This hub turns a robot's tool shaft: a belt pulley drives it from above, and it drives a ball-spline nut below with up to 30 N m, at 200 rpm. With the nut's flange face as datum, the flange is 75 mm across with four M6 screws on Ø60 and a Ø47 pilot 3 mm high; two matched 50 × 72 × 12 mm angular-contact bearings lie from 15 to 39 mm up; and the pulley sits on their inner rings, centres on the hub's Ø50 end in a recess 3 mm deep, and has six M4 screws on Ø41.5 and a 4 mm drive pin. The 30 mm shaft slides through, the housing leaves Ø76.5 up to 12 mm, and 200 hubs are needed a year.

Nut, bearings and pulley must all run true to one axis, so the hub is one piece of C45, turned in two chuckings. The Ø50 k5 journal, its shoulder and the nut's Ø47 pilot are then ground in one setting. A relief of Ø49.4 × 2 mm at the shoulder lets the wheel run out.

The flange is 75 mm across and 10 mm thick, tapped through for the M6 screws. Above it a Ø53.5 shoulder carries the lower inner ring.

The journal ends 2.7 mm above the bearings, with 0.3 mm left under the pulley's recess, so the screws clamp the pulley onto the inner rings and not onto the hub. A 33 mm bore clears the shaft by 1.5 mm and leaves an 8.5 mm wall for the M4 threads. If the pin alone took 30 N m, it would see 30/0.0208 = 1.4 kN, or 115 MPa.

The model, in build123d:

```python
"""Spline hub. Carries the spline nut below and the large pulley above. The nut's flange face is at z = 1."""

import math
from collections import namedtuple
from build123d import *

LEAD_IN = 0.5
NIP = 0.3  # the hub ends this far short of the floor of the pulley's recess, so that the pulley always grips the inner rings
NUT_D, NUT_Z, NUT_L = 47, -79, 80
NUT_FLANGE_D, NUT_FLANGE_T, NUT_SCREWS, PILOT_H = 75, 10, 60, 3  # flanged ball spline nut, size 30
HUB_BEARING = (50, 72, 12)
BOSS_Z = 40
HUB_BORE = 33
HUB_SHOULDER_D = 53.5
HUB_TIGHT, HUB_RELIEF_D, HUB_RELIEF_W = 0.01, 49.4, 2  # the hub's k5 journal, and the grinding wheel's run-out at its shoulder
HUB_Z = NUT_Z + NUT_L
HUB_BEARING_Z = BOSS_Z - 2 * HUB_BEARING[2]
HANGING = (Align.CENTER, Align.CENTER, Align.MAX)
FLIP = Rot(180, 0, 0)
PITCH = {3: 0.5, 4: 0.7, 5: 0.8, 6: 1, 8: 1.25, 12: 1.75, 16: 1.5}
CORE = {3: 2.5, 4: 3.3, 5: 4.2, 6: 5, 8: 6.8, 12: 10.2, 16: 14.5}
CLEAR = {3: 3.4, 4: 4.5, 5: 5.5, 6: 6.6, 8: 9}
COUNTERBORE = {4: 8, 5: 10, 6: 11, 8: 14.5, 16: 24}
Holes = namedtuple("Holes", "kind size places depth sink", defaults=[0])


def polar(radius, degrees):
    return radius * math.cos(math.radians(degrees)), radius * math.sin(math.radians(degrees))


def circle(d, count, first=0, x=0):
    return [(x + polar(d / 2, first + 360 * k / count)[0], polar(d / 2, first + 360 * k / count)[1]) for k in range(count)]


def above(points, z):
    return [Pos(x, y, z) for x, y in points]


def below(points, z):
    return [Pos(x, y, z) * FLIP for x, y in points]


def tap_depth(holes):
    return holes.depth + 2 * PITCH[holes.size]


def core_depth(holes):
    return holes.depth + 4 * PITCH[holes.size]


def drill(*tables):
    """Cuts these holes in the part that is being built."""
    for holes in tables:
        kind, size, places, depth, sink = holes
        steps = {
            "tap": lambda: [(size, tap_depth(holes)), (CORE[size], core_depth(holes))],
            "tap through": lambda: [(size, depth)],
            "clear": lambda: [(CLEAR[size], depth)] + [(COUNTERBORE[size], sink)] * bool(sink),
            "sunk": lambda: [(CLEAR[size], depth)],
            "spot face": lambda: [(COUNTERBORE[size], depth)],
            "plain": lambda: [(size, depth)],
            "blind": lambda: [(size, depth)],
            "dowel": lambda: [(size, depth + 1), (size - 0.2, depth + 2)],
            "dowel through": lambda: [(size, depth)],
            "reamed": lambda: [(size, depth + 1)],
        }[kind]()
        with Locations(*places):
            for d, length in steps:
                Cylinder(d / 2, length, align=HANGING, mode=Mode.SUBTRACT)
            if kind == "blind":
                with Locations((0, 0, -depth)):
                    Cone(0, size / 2, 0.3 * size, align=HANGING, mode=Mode.SUBTRACT)
            if kind == "sunk":
                Cone(size / 2, 1.12 * size, 0.62 * size, align=HANGING, mode=Mode.SUBTRACT)


def broken(corners):
    """A closed (r, z) outline; a third number chamfers that corner."""
    points = []
    for k, corner in enumerate(corners):
        here = Vector(*corner[:2])
        for other in (corners[k - 1], corners[(k + 1) % len(corners)]) if len(corner) > 2 else (None,):
            point = here + (Vector(*other[:2]) - here).normalized() * corner[2] if other else here
            points.append((point.X, point.Y))
    return points


def section(corners):
    with BuildSketch(Plane.XZ) as sketch:
        Polygon(*broken(corners), align=None)
    return sketch.sketch


PULLEY_WEB_Z, PULLEY_SCREWS = BOSS_Z + PILOT_H, (HUB_BORE + HUB_BEARING[0]) / 2
HUB_TOP, DRIVE_PIN_AT = PULLEY_WEB_Z - NIP, [polar(PULLEY_SCREWS / 2, 30)]
HUB_JOURNAL_D, HUB_PILOT_Z = HUB_BEARING[0] + HUB_TIGHT, HUB_Z + PILOT_H + 0.5
HUB_HOLES = [Holes("tap through", 6, below(circle(NUT_SCREWS, 4, 45), HUB_Z), NUT_FLANGE_T), Holes("tap", 4, above(circle(PULLEY_SCREWS, 6), HUB_TOP), 10),
             Holes("reamed", 4, above(DRIVE_PIN_AT, HUB_TOP), 8)]


def spline_hub_profile(stock=0):
    """stock: what is left on the journal, its shoulder and the nut's pilot for grinding."""
    journal, shoulder, pilot = HUB_JOURNAL_D / 2 + stock, HUB_BEARING_Z + stock, NUT_D / 2 - stock
    return [(pilot, HUB_Z, LEAD_IN + stock), (NUT_FLANGE_D / 2, HUB_Z, LEAD_IN), (NUT_FLANGE_D / 2, HUB_Z + NUT_FLANGE_T, LEAD_IN), (HUB_SHOULDER_D / 2, HUB_Z + NUT_FLANGE_T),
            (HUB_SHOULDER_D / 2, shoulder), (journal, shoulder), (journal, HUB_TOP, LEAD_IN + stock), (HUB_BORE / 2, HUB_TOP, LEAD_IN), (HUB_BORE / 2, HUB_PILOT_Z), (pilot, HUB_PILOT_Z)]


with BuildPart() as part:
    revolve(section(spline_hub_profile()), Axis.Z)
    with BuildSketch(Plane.XY.offset(HUB_BEARING_Z)):
        Circle(HUB_JOURNAL_D / 2)
        Circle(HUB_RELIEF_D / 2, mode=Mode.SUBTRACT)
    extrude(amount=HUB_RELIEF_W, mode=Mode.SUBTRACT)
    drill(*HUB_HOLES)

result = part.part
```
